- Steers a carbon brush onto a motor's commutator and backs its spring. Two per motor: 200,000 a year.
- Datum: motor axis; z = 0 on the insulating card that the brush slides on.
- Commutator: radius 10 mm.
- Brush: 8 x 8 x 16 mm when new, with its long edges chamfered by 0.5 mm, which clears the guide's bends. It may wear by 8 mm, and must then be stopped.
- Its 1.5 mm pigtail leaves the top at radius 23.5 mm and travels with it.
- Spring: 6.8 mm across, 4.6 mm long behind a new brush, 3.2 N.
- Card: 2 mm thick, with four slots, 4.3 x 1.2 mm, at radius 15.5 and 26, between 4.05 and 5.25 mm from the centreline.
- The steel can, radius 32.2 mm, must not be touched: the guide is live.

The card already forms the floor, so the guide is only a roof and two sides, folded from 0.46 mm brass C260 strip. Inside it measures 8.2 x 8.2 mm, which gives the brush 0.2 mm of play. It begins 1 mm from the commutator.

Four lugs, 4 mm wide, pass through the card and are folded outward beneath it, so no rivets are needed.

At the back a 6 mm wide flap bends down from the roof and seats the spring at radius 30.6 mm. The spring bends it with 3.2 N x 4.4 mm, about 67 MPa, which is low for hard brass. The flap stays 1 mm from the can.

A 3 mm slot in the roof lets the pigtail travel. Its inner end lies at 14.75 mm, where the pigtail arrives after exactly 8 mm of wear and stops the brush.

The model, in FreeCAD:

```python
"""Brush guide."""

import FreeCAD as App
import Part
from FreeCAD import Vector

BLEND = 0.6
COMM_R = 10
CARD_T = 2
BRUSH_L = 16
BRUSH_W = 8
BRUSH_H = 8
BRUSH_PLAY = 0.2
BRUSH_WEAR = 8
SPRING_L = 4.6
GUIDE_T, GUIDE_R, GUIDE_IN, GUIDE_OUT = 0.46, 0.5, 11, 29.5
GUIDE_Y, GUIDE_TOP = (BRUSH_W + BRUSH_PLAY + GUIDE_T) / 2, BRUSH_H + BRUSH_PLAY + GUIDE_T / 2
FLAP_X, FLAP_W, FLAP_END = COMM_R + BRUSH_L + SPRING_L, 6, 0.3
PIGTAIL_D, PIGTAIL_X, GUIDE_SLOT_W, GUIDE_SLOT_END = 1.5, 23.5, 3, 25.5
WEAR_STOP = PIGTAIL_X - PIGTAIL_D / 2 - BRUSH_WEAR
LUGS_X = (15.5, 26)
LUG_W = 4
LUG_L = 2.6


def bend(sheet, inside, outside):
    """Round a bend of the sheet, from the midpoints of its inside and outside edges."""
    for point, radius in ((inside, GUIDE_R), (outside, GUIDE_R + GUIDE_T)):
        edge = min(sheet.Edges, key=lambda e: e.CenterOfMass.distanceToPoint(Vector(*point)))
        sheet = sheet.makeFillet(radius, [edge])
    return sheet


heel = -CARD_T - GUIDE_T / 2
y_in, y_out = GUIDE_Y - GUIDE_T / 2, GUIDE_Y + GUIDE_T / 2
z_under, z_top = GUIDE_TOP - GUIDE_T / 2, GUIDE_TOP + GUIDE_T / 2
side = [
    (y_out, z_top),
    (y_out, heel + GUIDE_T / 2),
    (GUIDE_Y + LUG_L, heel + GUIDE_T / 2),
    (GUIDE_Y + LUG_L, heel - GUIDE_T / 2),
    (y_in, heel - GUIDE_T / 2),
    (y_in, z_under),
]
outline = side + [(-y, z) for y, z in reversed(side)]
profile = Part.makePolygon([Vector(GUIDE_IN, y, z) for y, z in outline + outline[:1]])
guide = Part.Face(profile).extrude(Vector(GUIDE_OUT - GUIDE_IN, 0, 0))
x_mid = (GUIDE_IN + GUIDE_OUT) / 2
for s in (-1, 1):
    guide = bend(guide, (x_mid, s * y_in, z_under), (x_mid, s * y_out, z_top))
    guide = bend(guide, (x_mid, s * y_out, heel + GUIDE_T / 2), (x_mid, s * y_in, heel - GUIDE_T / 2))

# Only the four lugs go through the card
card = Part.makeBox(GUIDE_OUT - GUIDE_IN, 4 * BRUSH_W, BRUSH_H, Vector(GUIDE_IN, -2 * BRUSH_W, -BRUSH_H))
for x in LUGS_X:
    lugs = Part.makeBox(LUG_W, 4 * BRUSH_W, 2 * BRUSH_H, Vector(x - LUG_W / 2, -2 * BRUSH_W, -BRUSH_H))
    card = card.cut(lugs)
guide = guide.cut(card)

# The flap that seats the spring, and the pigtail's slot, whose end stops a worn brush
outline = [
    (GUIDE_OUT, z_under),
    (FLAP_X, z_under),
    (FLAP_X, FLAP_END),
    (FLAP_X + GUIDE_T, FLAP_END),
    (FLAP_X + GUIDE_T, z_top),
    (GUIDE_OUT, z_top),
]
profile = Part.makePolygon([Vector(x, -FLAP_W / 2, z) for x, z in outline + outline[:1]])
flap = Part.Face(profile).extrude(Vector(0, FLAP_W, 0))
flap = bend(flap, (FLAP_X, 0, z_under), (FLAP_X + GUIDE_T, 0, z_top))
slot = Part.makeBox(
    GUIDE_SLOT_END - WEAR_STOP, GUIDE_SLOT_W, 2 * BRUSH_H, Vector(WEAR_STOP, -GUIDE_SLOT_W / 2, 0)
)
slot = slot.makeFillet(BLEND, [e for e in slot.Edges if abs(e.tangentAt(e.FirstParameter).z) > 0.9])

result = guide.fuse(flap).cut(slot).removeSplitter()
Part.show(result)
```
